- Signal light let into a front corner of a robot's cover, to be seen from ahead, from the side and from above.
- Datum: the vertical axis of the corner's arc; x points outward through the light's middle; z = 0 is the cut edge of the cover's wall.
- Cover: 3 mm wall, outside radius 56.6 mm at the top and widening downward by 1.2°, top face at z 11, underside at z 8, top edge radius 7 mm.
- Its cutout is an arc slot on radius 55 mm, 52° between end centres, 16.4 mm wide with round ends, open upward from z 0.
- Lit by a board of 26 x 12 x 1 mm from inside the cover, lamps on top and socket below.
- Indoor use, with occasional knocks.
- 200 a year; both corners take the same piece.

The light has to fill a curved slot, guide light from a hidden board and hold on to a thin wall. Those shapes in one translucent piece suit resin printing at 200 a year.

Its body follows the slot with 0.2 mm for glue all round, and stands 0.5 mm proud of the cover's top. At the side it is upright while the cover widens downward, so there it stands about 0.3 mm proud. The outer top edge repeats the 7 mm radius. A block 30 mm wide reaches inward to x = 34 under the cover's top, again with 0.2 mm for glue. It adds bonding area and stops the light from being pulled out upward.

The board lies in a recess 26.6 x 12.6 mm from below. A deeper pocket over it leaves 2.5 mm above the board for the lamps, with translucent resin between them and the outside.

CAD program (CadQuery, mm):

```python
"""Corner light. Here z = 0 is its underside, a glue line of 0.2 above the cut edge of the cover's wall."""

import math
import cadquery as cq


def tan(a):
    return math.tan(math.radians(a))


WALL = 3  # all formed covers
BOND = 0.2  # glue line
BASE_Z0, BASE_Z1 = 25, 187
BASE_PLAN = (202.5, 217, 60, 900, 1.5)  # half width, half length, corner radius, bow of front and rear, toe-in of the sides
BASE_DRAFT, BASE_EDGE_R = 1.2, 7
LIGHT_SWEEP = 52
LIGHT_R = 55
LIGHT_W = 16
LIGHT_Z = 176
LIGHT_PROUD = 0.5
LAMP_L = 26
LAMP_W = 12
LAMP_T = 1
LIGHT_LAMP_X = 42


def block(x0, x1, y0, y1, z0, z1):
    return cq.Workplane("XY", origin=(x0, y0, z0)).box(x1 - x0, y1 - y0, z1 - z0, centered=False)


def base_inset(z):
    return (z - BASE_Z0) * tan(BASE_DRAFT)


def light_outline(grow):
    """A corner light seen from above, about the corner's centre and its own middle."""
    a = math.radians(LIGHT_SWEEP / 2)
    r = LIGHT_W / 2 + grow
    inner, outer = LIGHT_R - r, LIGHT_R + r
    c, s = math.cos(a), math.sin(a)
    tip = (LIGHT_R * c - r * s, LIGHT_R * s + r * c)
    return (
        cq.Workplane("XY")
        .moveTo(outer * c, -outer * s)
        .threePointArc((outer, 0), (outer * c, outer * s))
        .threePointArc(tip, (inner * c, inner * s))
        .threePointArc((inner, 0), (inner * c, -inner * s))
        .threePointArc((tip[0], -tip[1]), (outer * c, -outer * s))
        .close()
    )


def lamp_seat(at):
    """A recess for the lamp board, with room above it for its parts."""
    return (
        cq.Workplane("XY", origin=at)
        .box(LAMP_W + 0.6, LAMP_L + 0.6, 2 * (LAMP_T + 0.5))
        .union(cq.Workplane("XY", origin=at).box(LAMP_W, LAMP_L - 4, 8))
    )


outer, top = BASE_PLAN[2] - base_inset(BASE_Z1) + LIGHT_PROUD, BASE_Z1 + LIGHT_PROUD - LIGHT_Z - BOND
light = (
    cq.Workplane("XY")
    .circle(outer)
    .extrude(top)
    .faces(">Z")
    .edges()
    .fillet(BASE_EDGE_R)
    .intersect(light_outline(0).extrude(top))
    .union(block(34, 49, -15, 15, 0, BASE_Z1 - WALL - LIGHT_Z - 2 * BOND))  # reaches under the cover's top
    .cut(lamp_seat((LIGHT_LAMP_X, 0, 0)))
)

result = light
```
